A servo's push rod moves a drone's foam aileron through this lever. The hinge axis runs 1.3 mm below the aileron's flat underside, and the rod's M2 screw must stand 12 mm below that axis, straight under it when the aileron is level. The aileron is 45 mm deep from hinge to trailing edge and 300 mm wide, and its foam withstands 2.5 MPa. The rod lies beside the lever, its ball's centre 3 mm from the lever's face, on the left wing to one side and on the right wing to the other. It runs forward to the servo and, with the aileron level, rises 9° on the way. A stalled servo pulls or pushes with 30 N, or with 33 N when the aileron is fully up and the servo's arm stands askew to the rod. The aileron swings 15° each way. Each aircraft has two, so plan for 400 a year.

Foam is the weak partner here, so the lever stands on a wide sole. The rod tips it hardest with the aileron fully up, when it pulls at 9 + 15 = 24° to the sole, 13.3 mm below it and 20 mm ahead of its middle: 33 × (13.3 × cos 24° + 20 × sin 24°) = 670 N mm. A sole of 34 × 24 mm has 4,600 mm³ against that, so the foam sees only 0.15 MPa, or 0.18 MPa with the rod's direct push and the slight sideways tip from its place beside the lever. The sole is 1.2 mm thick and begins 3 mm behind the hinge axis, clear of the gap.

The rib is 2.5 mm thick and sits in the middle, so one piece serves both wings. The horn is printed in ASA on its sole, so bending tries to pull the layers apart. The rib therefore spreads to 31 mm at its foot, where bending in its own plane is about 1.5 MPa. The rod's ball sits 4.25 mm beside the rib's middle and bends it sideways too: 33 × sin 24° × 4.25 = 57 N mm on 32 mm³, or 1.8 MPa, which makes 3.3 MPa together. The rib leans forward to bring the eye under the hinge axis. The eye has a 3.2 mm radius and a 2.2 mm hole for the screw.

CAD program (FreeCAD, mm):

```python
"""Aileron horn, drawn upside down, as it is printed.

The sole's face on the aileron's underside is z = 0, and z points down from the wing; x runs forward, and the hinge axis is at x = 0, z = 1.3.
"""

import FreeCAD as App
import Part
from FreeCAD import Vector

HINGE_DROP = 1.3
HORN_DROP = 12
HORN_T = 2.5
HORN_SOLE = (34, 24)

eye = HORN_DROP + HINGE_DROP

sole = Part.makeBox(HORN_SOLE[0], HORN_SOLE[1], 1.2, Vector(-3 - HORN_SOLE[0], -HORN_SOLE[1] / 2, 0))
sole = sole.makeFillet(3, [e for e in sole.Edges if e.BoundBox.ZLength > 1])

y0 = -HORN_T / 2
points = [(-1 - HORN_SOLE[0], 1), (-3.5, 1), (2.4, eye - 2.1), (-1.8, eye + 2.6)]
outline = Part.makePolygon([Vector(x, y0, z) for x, z in points + points[:1]])
horn = Part.Face(outline).extrude(Vector(0, HORN_T, 0))
horn = horn.fuse(Part.makeCylinder(3.2, HORN_T, Vector(0, y0, eye), Vector(0, 1, 0)))
horn = horn.cut(Part.makeCylinder(1.1, HORN_T + 2, Vector(0, y0 - 1, eye), Vector(0, 1, 0)))

result = sole.fuse(horn).removeSplitter()
Part.show(result)
```
